Sample tube of a 2 ml cryovial; 10 million a year. Sizes in mm, heights from the foot.

- **Contents:** 2.0 ml below 40.1, plus 9% for freezing; must empty by pipette and show 0.5 to 1.8 ml in 0.1 steps.
- **Cap, medical polypropylene:** lands on the rim at 42.5. Its sealing lip is 9.84 across at 40.9 and 9.56 at its tip, at 40.1.
- **Cap thread:** bore 11.72; two right-hand grooves 12.5 across, 0.86 wide at the root, 25° flanks, lead 4, ending at 41.6 at 130° and 310°. The cap's mouth, 12.8 across, reaches down to 34.7.
- **Racks:** plain holes of 12.7. Locking rack: two tapered keys within 44° and 3.7 high, at 20° and 200°; six grooves 11.8 across and 1.1 wide, at the 45° steps between.
- **Loads:** 0.4 N m, 95 kPa inside.
- **Environment:** −196 to 121 °C, ethanol, bleach.
- It stands unaided.

The lip must stay squeezed at −196 °C, so the tube is the cap's own medical PP and shrinks with it. Injection moulding gives the accurate seat.

- **Bore:** a 9.0 mm round bottom empties well. The bore widens to 9.6 mm, which frees the core and holds 2.49 ml.
- **Seat:** a 3° cone, 9.69 mm across at the lip's knee, gives 0.15 mm of squeeze. A blended 15° lead-in guides the lip.
- **Thread:** ridges 12.3 mm across overlap the cap's bore by 0.29 mm a side. They stop 25° short of the grooves' ends, so the rim stops the cap.
- **Body:** 12.4 mm at most, for the 12.7 mm hole.
- **Foot:** a 1.3 mm skirt surrounds the dome, whose pole is 0.6 mm up. The slots' radial flanks take torque without spreading it. Slots and ribs taper to draw along the axis.
- **Scale:** round ticks only 0.08 mm deep, as frozen PP is notch-brittle, and shallow enough to strip from a one-piece cavity.

CAD program (CadQuery, mm):

```python
"""Tube."""

from math import atan, cos, pi, radians, sin, tan
import cadquery as cq

HEIGHT = 49
DRAFT, SLOT_DRAFT, EDGE_R, CORNER_R, SEAL_R = 1, 3, 0.2, 0.3, 0.1
TUBE_H = 42.5
BODY_D, BODY_LOW_D, BODY_Z = 12.4, 12.1, 7.5  # cryovial standard: goes into holes of 12.7 to 13.8
NECK_D, NECK_H = 11.1, 7.6
MOUTH_D, MOUTH_H, MOUTH_TAPER = 9.6, 2.5, 3  # the lip's conical seat, from its narrow end
MOUTH_LEAD_IN, MOUTH_LEAD_H, MOUTH_BLEND_R = 15, 0.5, 2
DOME_D, DOME_Z, DOME_WALL = 9.0, 6.2, 1.1  # the wall at the pole, where the melt enters
SKIRT_D, SKIRT_H = 10.8, 4.8
SKIRT_WALL, HOLLOW_H = 1.3, 2.1
RIBS_A_SIDE, RIB_STEP, RIB_D, RIB_W, RIB_CHAMFER = 3, 45, 11.8, 1.1, 0.3
SLOT_ARC, SLOT_H, SLOT_ANGLE = 44, 3.7, 20  # two slots
TICKS, LONG_TICKS = range(5, 19), (5, 10, 15, 18)
TICK_R, TICK_DEPTH = 0.3, 0.08  # shallow and round, as PP is notch-brittle when frozen
TICK_END, SHORT_ARC, LONG_ARC = 270, 30, 47
PITCH = 2
STARTS = 2
THREAD_TOP, THREAD_END, THREAD_ARC, RUN_OUT = 41.2, 285, 490, 20
THREAD_D, CREST_W, FLANK, ROOT_DEPTH = 12.3, 0.75, 25, 0.1
LEAD = PITCH * STARTS
NECK_Z = TUBE_H - NECK_H
MOUTH_Z = TUBE_H - MOUTH_H
POLE = DOME_Z - DOME_D / 2 - DOME_WALL


def lean(height, angle=DRAFT):
    """How far a face at that angle to the axis moves sideways over a height."""
    return height * tan(radians(angle))


def level(ml):
    """Height at which the round bottom and the tapered bore hold so many millilitres."""
    r = DOME_D / 2
    taper = (MOUTH_D / 2 - r) / (MOUTH_Z - DOME_Z)
    in_bore = 1000 * ml - 2 / 3 * pi * r**3
    return DOME_Z + ((r**3 + 3 * taper * in_bore / pi) ** (1 / 3) - r) / taper


def polar(r, angle):
    """The point at that radius and angle."""
    return cq.Vector(r * cos(radians(angle)), r * sin(radians(angle)), 0)


def turned(body, angle):
    """The body turned about the tube's axis."""
    return body.rotate((0, 0, 0), (0, 0, 1), angle)


def thread_ridge(wall_d, crest_d, crest_w, arc):
    """One start, rooted in a round wall. It runs out at both ends, the upper one on +x at z = 0."""
    root, crest = wall_d / 2 - ROOT_DEPTH, crest_d / 2
    base, tip = crest_w / 2 + lean(crest - root, FLANK), crest_w / 2 - lean(ROOT_DEPTH, FLANK)
    helix = cq.Workplane(obj=cq.Wire.makeHelix(LEAD, LEAD * arc / 360, root))
    ridge = (
        cq.Workplane("XZ")
        .polyline([(root, -base), (crest + ROOT_DEPTH, -tip), (crest + ROOT_DEPTH, tip), (root, base)])
        .close()
        .sweep(helix, isFrenet=True)
        .intersect(cq.Workplane("XY").cylinder(HEIGHT, crest))
    )
    for end, way in ((0, 1), (arc, -1)):
        low, high = polar((root + wall_d / 2) / 2, 0), polar(crest, way * RUN_OUT)
        past = (high - low) * (1 / 5)
        run_out = (
            cq.Workplane("XY")
            .polyline([low - past, high + past, polar(3 * crest - 2 * root, 0) - past])
            .close()
            .extrude(PITCH, both=True)
        )
        ridge = ridge.cut(turned(run_out, end).translate((0, 0, LEAD * end / 360)))
    return turned(ridge, -arc).translate((0, 0, -LEAD * arc / 360))


def slot_cutter():
    """A sector about +x; its radial flanks take the rack's key without spreading the skirt."""
    inner, outer = SKIRT_D / 4, SKIRT_D
    return (
        cq.Workplane("XY")
        .polyline([polar(r, way * SLOT_ARC / 2) for r, way in ((inner, -1), (outer, -1), (outer, 1), (inner, 1))])
        .close()
        .extrude(SLOT_H, taper=SLOT_DRAFT)
        .faces(">Z")
        .edges("not(<X or >X)")
        .fillet(CORNER_R)
    )


def tick_cutter(z, arc):
    """A ball-ended arc that dips into the body at that height."""
    skin = (BODY_LOW_D + (BODY_D - BODY_LOW_D) * (z - BODY_Z) / (NECK_Z - BODY_Z)) / 2
    cutter = (
        cq.Workplane("XZ")
        .moveTo(skin + TICK_R - TICK_DEPTH, z)
        .circle(TICK_R)
        .revolve(arc, (0, 0, 0), (0, 1, 0))
        .faces("%PLANE")
        .edges()
        .fillet(EDGE_R)
    )
    return turned(cutter, TICK_END - arc)


ridge = thread_ridge(NECK_D, THREAD_D, CREST_W, THREAD_ARC)
slot = slot_cutter()
ticks = [tick_cutter(level(tick / 10), LONG_ARC if tick in LONG_TICKS else SHORT_ARC) for tick in TICKS]

# Skirt with two slots
foot = SKIRT_D / 2 - lean(SKIRT_H)
root = (foot - SKIRT_WALL - lean(HOLLOW_H), HOLLOW_H)
tube = (
    cq.Workplane("XZ")
    .polyline([(foot - SKIRT_WALL, 0), (foot, 0), (SKIRT_D / 2, SKIRT_H), (0, SKIRT_H), (0, HOLLOW_H), root])
    .close()
    .revolve(360, (0, 0, 0), (0, 1, 0))
    .edges("%CIRCLE")
    .edges(">>Z[-2]")
    .fillet(CORNER_R)
)
for side in (0, 180):
    tube = tube.cut(turned(slot, SLOT_ANGLE + side))

# Ribs, chamfered to find the rack's grooves
rib_l = (RIB_D - SKIRT_D + SKIRT_WALL) / 2
rib = (
    cq.Workplane("XY", origin=(0, 0, BODY_Z))
    .center((RIB_D - rib_l) / 2, 0)
    .rect(rib_l, RIB_W)
    .extrude(-BODY_Z, taper=DRAFT)
    .faces("<Z")
    .edges(">X")
    .chamfer(RIB_CHAMFER)
)
for side in (0, 180):
    for step in range(1, RIBS_A_SIDE + 1):
        tube = tube.union(turned(rib, SLOT_ANGLE + side + step * RIB_STEP))

# Round bottom, body and neck
rise = SKIRT_H - POLE
half_arc = atan(rise / (SKIRT_D / 2))
bottom_r = ((SKIRT_D / 2) ** 2 + rise**2) / (2 * rise)
outside = (
    cq.Workplane("XZ")
    .moveTo(0, POLE)
    .threePointArc(
        (bottom_r * sin(half_arc), POLE + bottom_r * (1 - cos(half_arc))),
        (SKIRT_D / 2, SKIRT_H),
    )
    .lineTo(BODY_LOW_D / 2, BODY_Z)
    .lineTo(BODY_D / 2, NECK_Z)
    .lineTo(NECK_D / 2, NECK_Z)
    .lineTo(NECK_D / 2, TUBE_H)
    .lineTo(0, TUBE_H)
    .close()
    .revolve(360, (0, 0, 0), (0, 1, 0))
    .edges("%CIRCLE")
    .filter(lambda edge: edge.Center().z > NECK_Z - EDGE_R)
    .fillet(EDGE_R)
)
tube = tube.union(outside)

# Bore, with a conical seat for the lip and a blended lead-in
seat = MOUTH_D / 2 + lean(MOUTH_H - MOUTH_LEAD_H, MOUTH_TAPER)
bore = (
    cq.Workplane("XZ")
    .moveTo(0, POLE + DOME_WALL)
    .threePointArc(
        (DOME_D / 2 * sin(pi / 4), DOME_Z - DOME_D / 2 * cos(pi / 4)),
        (DOME_D / 2, DOME_Z),
    )
    .lineTo(MOUTH_D / 2, MOUTH_Z)
    .lineTo(seat, TUBE_H - MOUTH_LEAD_H)
    .lineTo(seat + lean(MOUTH_LEAD_H, MOUTH_LEAD_IN), TUBE_H)
    .lineTo(0, TUBE_H)
    .close()
    .revolve(360, (0, 0, 0), (0, 1, 0))
    .edges("%CIRCLE")
    .edges(">>Z[-2]")
    .fillet(MOUTH_BLEND_R)
)
tube = tube.cut(bore)
tube = tube.faces(">Z").edges(cq.selectors.RadiusNthSelector(0)).fillet(SEAL_R)

# Thread
for start in range(STARTS):
    tube = tube.union(turned(ridge, THREAD_END + start * 360 / STARTS).translate((0, 0, THREAD_TOP)))

# Ticks, each at the level of its volume
for tick in ticks:
    tube = tube.cut(tick)

result = tube
```
